Close the top of a small oil tank, carried in a walking machine's pack and always full. Two lids a year.

Datum: the middle of the tank's front edge, x forward, y left. The tank's rim is 120 mm long (x 0 to −120) and 110 wide, with 4 mm corners and a 1 mm rubber gasket. It has M4 threads at x −5, −60 and −115, y ±50.

Two bought parts fit in the lid. A breather bladder, 84 by 72 mm, hangs in the oil by an M12×1 neck and breathes through it. The tank's walls are 4 mm thick, 11 at the back, so the bladder's room runs from x −4 to −109. A filler cap, 28 mm across, also has an M12×1 thread.

Pressure inside reaches 0.3 bar. The oil is at up to 70 °C, and the tank tilts with the wearer.

Pressure is low: 0.03 MPa over 120 by 110 mm lifts the lid with at most 396 N, or 66 N a screw. A flat sheet will do. What sets its thickness is the threads for bladder and filler cap. 4 mm gives each M12×1 thread four turns, without a welded boss.

The outline follows the rim, corners included, so the gasket is covered everywhere. Six 4.5 mm holes match the tank's threads.

The bladder's neck is at x −54, y −4, near the middle of the room, so the bag hangs clear of the walls. The filler is at x −92, y 36, beside the bladder's neck and clear of the screws.

5052-H32 resists oil and damp without a coating. The lid is laser cut, and the two threads are drilled and tapped afterwards.

The part in CadQuery (millimetres):

```python
"""Reservoir lid."""

import cadquery as cq

TANK_SIZE = (120, 110, 76)
LID_T = 4
BLADDER_AT = (-54, -4)
FILLER_AT = (-92, 36)


def tank_screws():
    length, width, _ = TANK_SIZE
    return [(x, s * (width / 2 - 5)) for x in (-5, -length / 2, 5 - length) for s in (-1, 1)]


def make_reservoir_lid():
    length, width, _ = TANK_SIZE
    return (
        cq.Workplane("XY")
        .center(-length / 2, 0)
        .rect(length, width)
        .extrude(LID_T)
        .edges("|Z")
        .fillet(4)
        .faces(">Z")
        .workplane(origin=(0, 0, 0))
        .pushPoints(tank_screws())
        .hole(4.5)
        .faces(">Z")
        .workplane(origin=(0, 0, 0))
        .pushPoints([BLADDER_AT, FILLER_AT])
        .cskHole(12, 12 + 0.6, 90)
    )


result = make_reservoir_lid()
```
